- Closes a service opening in the side of a robot's cast base, through which fitters reach the cables. 4,000 a year.
- Datum: the middle of four M6 threads at ±102 mm across and ±54 mm up.
- The opening runs ±88 mm across, and from 50 mm below the datum to 32 mm above it.
- Round it is a flat pad, 240 mm wide, from 70 mm below to 70 mm above. Under that the base's foot stands up to 5 mm proud of the pad, and the cover must stay clear of it.
- No load but a knock or a boot.
- It keeps hands and splashes out. The base itself isn't sealed.

With no pressure and no seal to hold, a flat plate does the job. I take S235 sheet, laser-cut and painted. At 4 mm it stays flat on four screws and takes a kick.

The plate is 228 × 132 mm. That puts every hole 12 mm from its edges and keeps the plate on the pad. It overlaps the opening by 26 mm at the sides, 16 mm below and 34 mm above. The opening sits low between the threads, but the plate is symmetrical about them, so it can't be fitted the wrong way round.

The corners have a 10 mm radius, so that nobody catches a sleeve on them. The four holes are 6.6 mm, cut in the same pass as the outline, so no drilling follows.

CAD program (FreeCAD, mm):

```python
"""Hatch cover."""

import FreeCAD as App
import Part
from FreeCAD import Vector

CLEAR = {4: 4.5, 5: 5.5, 6: 6.6, 8: 9, 10: 11, 12: 13.5, 16: 17.5, 20: 22}


def grid(us, vs):
    return [(u, v) for u in us for v in vs]


def oblong(u0, u1, v0, v1, height, radius):
    """A plate on XY with rounded upright corners."""
    plate = Part.makeBox(u1 - u0, v1 - v0, height, Vector(u0, v0, 0))
    corners = [e for e in plate.Edges if e.BoundBox.XLength < 1e-3 and e.BoundBox.YLength < 1e-3]
    return plate.makeFillet(radius, corners)


def pierced(plate, holes, height):
    """A plate less round holes, given as (diameter, places)."""
    tools = [Part.makeCylinder(d / 2, height + 2, Vector(u, v, -1)) for d, places in holes for u, v in places]
    return plate.cut(tools)


HATCH_SCREWS = grid((-102, 102), (-54, 54))
COVER = 4
thickness = COVER
holes = [(CLEAR[6], HATCH_SCREWS)]

piece = pierced(oblong(-114, 114, -66, 66, thickness, 10), holes, thickness)

result = piece
Part.show(result)
```
